A limit switch must be set to trip at the right angle of a cam. This part holds the switch on a flat aluminium gearbox lid and lets a technician adjust it.

- The switch is 19.8 mm long, 10.2 high and 6.4 thick. It lies on its side with its length across the line to the cam, and has two 2.4 mm holes, 9.5 mm apart.
- It must move at least 1.2 mm toward the cam and 1.2 away, and then stay put.
- The lid may be tapped M3 where needed, but can't be reached from behind.
- The roller's push is a few newtons.
- Dry, closed housing.
- Two per machine make 300 a year.

Small switches have plain holes, so setting them directly on the lid would leave no adjustment. A flat plate takes the switch on fixed threads and does the moving itself.

It measures 12 x 36 mm. Two slots, 28 mm apart, take M3 screws into the lid. At that distance the 5.7 mm screw heads clear the switch's ends by 1.25 mm, so they can be loosened with the switch in place. The slots are 3.4 wide and run 3 mm between centres toward the cam, which gives 1.5 mm each way.

Two M2 threads, 9.5 mm apart, hold the switch. A thickness of 2 mm gives them five turns. An M2 x 8 screw through the 6.4 mm switch enters 1.6 mm and engages four of them, which is ample for a few newtons. It ends within the plate, so it can't jack the plate off the lid.

Mild steel takes such fine threads well. The plate is laser-cut, tapped in a jig and zinc plated.

The model, in CadQuery:

```python
"""Switch plate."""

import cadquery as cq

SWITCH_HOLES = 9.5
SWITCH_PLATE, SWITCH_SLOTS, SWITCH_SET = (12, 36, 2), 28, 3
CLEAR = {2: 2.4, 3: 3.4, 4: 4.5, 5: 5.5, 6: 6.6, 8: 9, 10: 11}

width, length, thick = SWITCH_PLATE
result = (
    cq.Workplane("XY")
    .box(width, length, thick, centered=(True, True, False))
    .translate((0, 0, -thick))
    .edges("|Z")
    .fillet(3)
    .cut(
        cq.Workplane("XY")
        .rarray(1, SWITCH_SLOTS, 1, 2)
        .slot2D(SWITCH_SET + CLEAR[3], CLEAR[3])
        .extrude(-thick)
    )
    .cut(
        cq.Workplane("XY")
        .rarray(1, SWITCH_HOLES, 1, 2)
        .circle(1)  # M2
        .extrude(-thick)
    )
)
```
